Beside a stack of insulated busbars a space is left in the housing that would let fire heat reach the bars' edges. Fill it with something that survives 950 °C for three hours, and let it guide the bars while they are being stacked by hand.

Datum: end face x = 0, centre line y = 0. The bars' insulated edges are at y = 92, the housing's side sheet at y = 132.5. A smoke plug ends at x = 7; a cast block fills everything from y = 106.5 outward up to x = 36; the section is cut at x = 240. In height the space is 48 mm, between a steel plate and the upper web. Two steel tubes, 16 mm in diameter, cross it upright at x = 70 and 190, y = 110, and are in place first. 4,800 pieces a year.

The space is best filled by one solid board, because joints between strips would open to heat. Ceramic fibre board takes the temperature and is stiff enough to stand as a guide while the bars go in.

It is 48 mm high, faced down from 50 mm stock, so plate and web enclose it. The inner side is a straight face at y = 92 from x = 7 to x = 240, against which the bars line up. Next to the cast block the board is 14.5 mm wide; from x = 48 it widens to 40.5 mm and reaches the side sheet. The inside corner has a 12 mm radius, which a stout cutter leaves and which just clears the block's end.

Two 16.5 mm holes thread it over the tubes, and these hold it without glue. Almost 10 mm of board remains between each hole and the bars.

Milling suits a soft board with one profile and two holes. But the dust of refractory ceramic fibre can cause cancer when breathed, so the cutter runs under extraction, the boards are vacuumed clean before they leave it, and whoever mills them, threads them over the tubes or stacks the bars against them, which rubs fresh dust loose, wears a P3 mask and gloves.

The model, in OpenSCAD:

```openscad
// Edge lining.

$fn = 96;

CASE_W = 270;
STUB = 240;  // each section runs on to its next joint and is cut off here
PLATE = 2.5;
WINDOW_Y = 106.5;
INNER_Y = CASE_W / 2 - PLATE;
BLOCK_L = 36;
PLUG_X = -5;
PLUG_T = 12;
LINING_R = 12;
CLAMP_X = [70, 190];
CLAMP_BOLT_Y = 110;
TUBE_HOLE = 16.5;
BAR_W = 180;
BAR_T = 6;
EARTH_T = 3;
WRAP = 2;
MICA = 1;
STACK_Z = 4.5;
STACK_W = BAR_W + 2 * WRAP;
STACK_PITCH = BAR_T + 2 * WRAP + MICA;
LEVELS = [-1.5, -0.5, 0.5, 1.5];  // N, L3, L2, L1
BAR_Z = [for (k = LEVELS) STACK_Z + k * STACK_PITCH];
MICA_Z = [for (i = [0 : len(LEVELS)]) BAR_Z[0] - BAR_T / 2 - WRAP - MICA + i * STACK_PITCH];
WEB_Z = MICA_Z[len(LEVELS)] + MICA;
SPREADER_T = WEB_Z + MICA_Z[0] - EARTH_T;
TUBE_L = 2 * WEB_Z - SPREADER_T;
eps = 0.01;

// The plan of the room between the webs, from y = inner outward: behind the throat plug and round the end block.
module between_webs(inner, gap) {
    start = PLUG_X + PLUG_T;
    step = BLOCK_L + LINING_R;
    neck = WINDOW_Y - gap;
    side = INNER_Y - gap;
    // rounds the inner corner at (step, neck)
    offset(r = -LINING_R)
        offset(delta = LINING_R)
            polygon([
                [start, inner], [STUB, inner], [STUB, side],
                [step, side], [step, neck], [start, neck]
            ]);
}

module board() {
    difference() {
        linear_extrude(height = TUBE_L)
            between_webs(STACK_W / 2, 0);
        for (x = CLAMP_X)
            translate([x, CLAMP_BOLT_Y, -eps])
                cylinder(h = TUBE_L + 2 * eps, d = TUBE_HOLE);
    }
}

board();
```
